An apron round the chassis of an indoor robot. It carries the rubber bumper and hides the wheels.

- Datum: middle of the base plate's top; x right, y back, z up. The floor is at z = -94.
- Base plate: 490 x 560 mm, corners R140. M4 threads at (±237, ±110) for this part, and at (±152, ±255) for stands that sit on it. Caster screws end level with the plate at (±194, ±234).
- Tyre openings reach out to x = ±228.
- Bumper: bonded outside, its bore 0.2 mm outside |x/263|² + |y/304|^4.7 = 1 at z = 3, widening 3 degrees downward. Its ends hook round edges at x = ±99 in front and run down to z = -52.
- A sliding contact block and its guide need the front between them.
- Two 2.5 mm leads pass in at (±262, -106), z = -39.
- Load: 185 N against a wall. A battery is charged close by.
- 300 a year.

This is a shallow pan turned upside down, over half a metre each way. At 300 a year a one-sided forming tool suits it, so it is vacuum-formed from black ABS. The sheet must be 4 mm thick: the pan has about a third more area than its opening, which leaves 3 mm on average, where 3 mm sheet would leave only 2.3. The tool is hollow and shapes the outside, where the bumper's bore leaves just 0.2 mm for glue. The V0 grade is for the battery beside it. The bumper's 3 degree flare serves as draft.

The top lies on the base plate as a ring, so a push on the bumper goes into the plate's screws. Its window is 460 x 510 mm with R135 corners, which just clears the tyre openings at the sides. Holes of 5 mm take the M4 screws, and 8 mm reliefs clear the tips of the outermost caster screws.

In front a notch 198 mm wide runs through wall and ring to y = -275, 5 mm behind the plate's edge. It frees the contact block, and its edges take the bumper's hooks. Two 8 mm holes low in the wall let the leads in.

CAD program (CadQuery, mm):

```python
"""Base tray. Here z = 0 is the floor; the base plate's top, the brief's datum, lies at z = 94."""

import math
import cadquery as cq

WALL = 3
GLUE = 0.2
SKIN = [
    (70, 276, 318, 318, 2, 4.8, 2, 4.8),
    (101, 274, 315, 315, 2, 4.7, 2, 4.7),
    (125, 271, 310, 310, 2, 4.3, 2, 4.3),
    (172, 265, 292, 292, 2, 3.4, 2, 3.4),
    (230, 260, 270, 270, 2, 2.65, 2, 2.65),
    (290, 256, 258, 258, 2, 2.15, 2, 2.15),
    (330, 254, 254, 254, 2, 2, 2, 2),
    (350, 253, 253, 253, 2, 2, 2, 2),
    (470, 247, 247, 247, 2, 2, 2, 2),
    (480, 246.5, 246, 246.5, 2, 2, 2, 2),
    (535, 242, 234, 241, 2.1, 2.1, 2.05, 2.05),
    (600, 236, 226, 236, 2.2, 2.2, 2.15, 2.15),
    (750, 227, 218, 230, 2.65, 2.65, 2.5, 2.5),
    (900, 225, 214, 230, 4, 4, 3, 3),
    (1100, 225, 213, 234, 5.3, 5.3, 3.3, 3.3),
]
HATCH_SCREW_ANGLE, HATCH_SCREW_Z = 30, 111  # from the front
TRAY_Z, TRAY_TOP, TRAY_OUTLINE, TRAY_DRAFT = 42, 97, (263, 304, 304, 2, 4.7, 2, 4.7), 3
TRAY_WINDOW, TRAY_HOLE, TRAY_RELIEF = (460, 510, 135), 5, 8
BUMPER_HOOK = 4
CONTACT_HALF = 92
CONTACT_GAP = 3  # from the contact block to the bumper's ends; tray, guide, hooks and block stray by 1.7 together
EDGE_LEAD_ANGLE = 22
EDGE_LEAD_Z = 55
EDGE_LEAD_D = 8
BASE = (490, 560, 140)


def quad(x, y, at=(0, 0)):
    """The four corners of a pattern."""
    return [(at[0] + i * x, at[1] + j * y) for i in (1, -1) for j in (-1, 1)]


TRAY_SCREWS = quad(237, 110)
CASTERS = quad(165, 205)  # as far out as they can swivel inside the tray
CASTER_PITCH = 58
CASTER_SCREWS = [screw for at in CASTERS for screw in quad(CASTER_PITCH / 2, CASTER_PITCH / 2, at)]
BLOCK_REACH = 31


def sin(angle):
    return math.sin(math.radians(angle))


def cos(angle):
    return math.cos(math.radians(angle))


def tan(angle):
    return math.tan(math.radians(angle))


def skin_row(z):
    """The section at height z, on curves through the rows that never overshoot them."""
    last = len(SKIN) - 2
    k = max(i for i in range(last + 1) if SKIN[i][0] <= z or i == 0)
    rate = lambda i: [(v - u) / (SKIN[i + 1][0] - SKIN[i][0]) for u, v in zip(SKIN[i], SKIN[i + 1])]
    slope = lambda i: [2 * p * q / (p + q) if p * q > 0 else 0 for p, q in zip(rate(max(i - 1, 0)), rate(min(i, last)))]
    h = SKIN[k + 1][0] - SKIN[k][0]
    t = (z - SKIN[k][0]) / h
    return [(1 + 2 * t) * (1 - t) ** 2 * a + t * (1 - t) ** 2 * h * p + t * t * (3 - 2 * t) * b + t * t * (t - 1) * h * q
            for a, b, p, q in zip(SKIN[k], SKIN[k + 1], slope(k), slope(k + 1))][1:]


def outline_point(row, angle, inset=0):
    """The point of a rounded-square outline at that angle from +x, set back square to the outline."""
    half, front, back, *fullness = row
    depth, (p, q) = (back, fullness[2:]) if sin(angle) > 0 else (front, fullness[:2])
    r = half
    for _ in range(12):
        u, v = abs(r * cos(angle) / half) ** p, abs(r * sin(angle) / depth) ** q
        r -= r * (u + v - 1) / (p * u + q * v)
    point = cq.Vector(r * cos(angle), r * sin(angle))
    if inset:
        along = (outline_point(row, angle + 0.1) - outline_point(row, angle - 0.1)).normalized()
        point += cq.Vector(-along.y, along.x) * inset
    return point


def closed_curve(point, z):
    points = [point(90 + 5 * k) for k in range(72)]
    edge = cq.Edge.makeSpline([cq.Vector(p.x, p.y, z) for p in points], periodic=True, parameters=list(range(73)))
    return cq.Wire.assembleEdges([edge])


def outline_loft(row, steps):
    """A loft of one outline through (height, set back) steps."""
    return cq.Solid.makeLoft([closed_curve(lambda a: outline_point(row, a, inset), z) for z, inset in steps], len(steps) == 2)


def rounded(size, at=(0, 0)):
    return cq.Workplane("XY", origin=(at[0], at[1], 0)).rect(size[0], size[1]).extrude(200).edges("|Z").fillet(size[2])


BLOCK_SCREWS = [outline_point(skin_row(HATCH_SCREW_Z), side + way * HATCH_SCREW_ANGLE, BLOCK_REACH)
                for side in (-90, 90) for way in (1, -1)]
TRAY_HOLES = [(TRAY_HOLE, TRAY_SCREWS + [(p.x, p.y) for p in BLOCK_SCREWS]),
              (TRAY_RELIEF, quad(*max(CASTER_SCREWS)))]  # the reliefs clear the tips of the casters' outer screws


def tray_inset(z):
    return (z - TRAY_TOP) * tan(TRAY_DRAFT)


EDGE_LEADS = [outline_point(TRAY_OUTLINE, angle) + cq.Vector(0, 0, EDGE_LEAD_Z)
              for angle in (-EDGE_LEAD_ANGLE, 180 + EDGE_LEAD_ANGLE)]


def tray_body(depth=0, low=TRAY_Z):
    body = outline_loft(TRAY_OUTLINE, [(low, depth + tray_inset(low)), (TRAY_TOP - depth, depth + tray_inset(TRAY_TOP - depth))])
    return cq.Workplane(obj=body).faces(">Z").edges().fillet(2 * WALL - depth)


def tray_notch():
    return rounded((2 * (CONTACT_HALF + CONTACT_GAP + BUMPER_HOOK + GLUE), 80, 11), (0, -BASE[1] / 2 - 35))


tray = (
    tray_body()
    .cut(tray_body(WALL, TRAY_Z - 5))
    .cut(rounded(TRAY_WINDOW))
    .cut(tray_notch())
)
for d, places in TRAY_HOLES:
    tray = tray.cut(cq.Workplane("XY").pushPoints(places).circle(d / 2).extrude(200))
for lead in EDGE_LEADS:
    tray = tray.cut(cq.Workplane("YZ", origin=lead.toTuple()).circle(EDGE_LEAD_D / 2).extrude(10, both=True))

result = tray
```
